Design the removable side panel of a pedestal casing. It closes the opening between a front shell and a control console, and fitters take it off sideways to reach bolts and cable plugs. One design must serve left and right: 300 a year.

Datum: the deck's top, the panel's outer face and the middle of the panel.
- The opening is 230 mm wide from shell to console. The console's edge carries 1.6 mm of foam, to be pressed in by about 0.6 mm. Leave 1 mm at the shell.
- The deck has M5 threads 48 mm either side of the middle, 11 mm outside the outer face.
- The roof sheet's underside is 838 mm up. Its holes for M4 screws, driven from above, are 82 mm either side of the middle, 14 mm inside the outer face.
- An M5 earth connection is needed inside, at the top middle.

The panel carries no load. The casing must shield its inside from splashes; what is live there is sealed by itself.

With nothing to carry, the panel is 2 mm DC01, laser-cut, folded and powder-coated. Its flat face is 228 mm wide. With 1 mm left at the shell, the other edge presses 0.6 mm into the console's foam. That edge stays plain, because a narrow edge sinks into foam more easily than a flange.

The two flanges turn opposite ways. The bottom one goes outward, so its two screws are driven from outside with everything else in place. The top one goes inward under the roof sheet and has two 5.4 mm holes for press-in M4 nuts, as nobody can hold a loose nut there. Between them a 5 mm hole takes the earth stud. The powder is kept off the stud's thread and off a 12 mm circle round it on the flange's underside, so that the earth lug bears on bare steel.

Both bends have a 2 mm inside radius, and both flanges are 20 mm beyond the bend. All holes are symmetrical about the middle, so the same panel fits either side when turned round.

CAD program (CadQuery, mm):

```python
"""Casing side. x = 0 is the middle of the panel, y points up with the deck's top at y = 86, and z points inward from the outer face at z = 0."""

import cadquery as cq

TUBE = 80
DECK_THICK = 6
DECK_TOP = TUBE + DECK_THICK
SHEET, SEAM = 2, 1
CABINET_HIGH, CABINET_HALF = 840, 210
CABINET_TOP = DECK_TOP + CABINET_HIGH
CASING_SEAM = 43
CONSOLE_SEAM = 272
FOOT_FLANGE, FOOT_SCREW_AT, TOP_FLANGE, TOP_SCREW_AT = 16, 221, 20, 196
SIDE_FEET = 48
SIDE_TOPS = 82
CLINCH_HOLE, STUD = 5.4, (5, 12)
CLEARANCE = {3: 3.4, 4: 4.5, 5: 5.5, 6: 6.6, 8: 9, 10: 11, 14: 15.5}

SETBACK = 2 * SHEET
WALL_LOW, WALL_TOP = DECK_TOP + SETBACK, CABINET_TOP - SHEET

half, top = (CONSOLE_SEAM - CASING_SEAM - SEAM) / 2, WALL_TOP - SETBACK
foot_end = -(SHEET + FOOT_FLANGE + 4)
top_end = SETBACK + TOP_FLANGE

# The folded sheet in section: foot flange outward, top flange inward
side = (
    cq.Workplane("YZ")
    .moveTo(DECK_TOP, foot_end)
    .lineTo(DECK_TOP + SHEET, foot_end)
    .lineTo(DECK_TOP + SHEET, -SHEET)
    .tangentArcPoint((WALL_LOW, 0), relative=False)
    .lineTo(top, 0)
    .tangentArcPoint((WALL_TOP, SETBACK), relative=False)
    .lineTo(WALL_TOP, top_end)
    .lineTo(WALL_TOP - SHEET, top_end)
    .lineTo(WALL_TOP - SHEET, SETBACK)
    .tangentArcPoint((top, SHEET), relative=False)
    .lineTo(WALL_LOW, SHEET)
    .tangentArcPoint((DECK_TOP, -SHEET), relative=False)
    .close()
    .extrude(half, both=True)
)

# Screw holes in the foot flange
foot_z = CABINET_HALF - FOOT_SCREW_AT
side = (
    side.copyWorkplane(cq.Workplane("XZ", origin=(0, DECK_TOP + SHEET, 0)))
    .pushPoints([(-SIDE_FEET, foot_z), (SIDE_FEET, foot_z)])
    .circle(CLEARANCE[5] / 2)
    .cutBlind(SHEET)
)

# Clinch holes and the stud's hole in the top flange
top_z = CABINET_HALF - TOP_SCREW_AT
top_plane = cq.Workplane("XZ", origin=(0, WALL_TOP, 0))
side = (
    side.copyWorkplane(top_plane)
    .pushPoints([(-SIDE_TOPS, top_z), (SIDE_TOPS, top_z)])
    .circle(CLINCH_HOLE / 2)
    .cutBlind(SHEET)
    .copyWorkplane(top_plane)
    .pushPoints([(0, top_z)])
    .circle(STUD[0] / 2)
    .cutBlind(SHEET)
)

result = side
```
